Mounted on the spindle of a small router, this fan draws cooling air down through the motor above it and throws it out at the sides, to carry off about 34 W at short peaks (17 A x 10.8 V less 150 W at the shaft). The spindle has a knurled seat 9.4 mm in diameter that starts at the top of an 18 mm steel collar; measured up from that collar, the motor's windings begin at 7.6 mm and a balance bush at 8 mm, and two fixed posts stand 15.9 mm from the axis. It runs at 13,000 rpm in one direction, in warm air with fine wood dust, must not slip or upset the rotor's balance, and is made 50,000 times a year.

Air comes from above and must leave sideways, so the fan is a disc with upright blades on its upper face. The disc closes the underside, so the blades draw their air from the motor's side.

At 30 mm diameter it uses nearly all the room and passes the posts with 0.9 mm to spare. It is 6.5 mm high, which leaves 1.1 mm under the windings. Eleven straight radial blades, 1.2 mm thick and 5.1 mm high, come out of a simple two-part mould with 1° of draft. At 13,000 rpm each weighs about 0.05 g and pulls outward with only 0.00005 x 0.0117 x 1,361² = 1.1 N.

It is injection moulded in PA6-GF30, whose glass fibre helps the hub keep its grip when warm. The bore is 9.32 mm, so it is pressed 0.08 mm tight over the knurl and needs no key or screw. The hub is 14 mm across and as high as the blades, for a long seat. All blades are alike and evenly spaced, which keeps the fan balanced.

The model, in CadQuery:

```python
"""Fan."""

import math
import cadquery as cq

FAN_BORE = 9.4
FAN_D = 30
FAN_H = 6.5
FAN_BLADES = 11


def drafted(r, height):
    """The radius left at a height; it narrows by a draft of 1 degree."""
    return r - height * math.tan(math.radians(1))


bore_r = FAN_BORE / 2 - 0.04
hub_r = (FAN_BORE + 4.6) / 2

# disc and hub, with the bore
body = (
    cq.Workplane("XZ")
    .polyline([
        (bore_r, 0),
        (FAN_D / 2, 0),
        (drafted(FAN_D / 2, 1.4), 1.4),
        (drafted(hub_r, 1.4), 1.4),
        (drafted(hub_r, FAN_H), FAN_H),
        (bore_r, FAN_H),
    ])
    .close()
    .revolve(360, (0, 0, 0), (0, 1, 0))
)

# blades
blade_x0, blade_x1 = 8.5, FAN_D / 2 - 0.2
blades = (
    cq.Workplane("XY")
    .workplane(offset=1.4)
    .polarArray((blade_x0 + blade_x1) / 2, 0, 360, FAN_BLADES)
    .rect(blade_x1 - blade_x0, 1.2)
    .extrude(FAN_H - 1.4, taper=1)
)

result = body.union(blades)
```
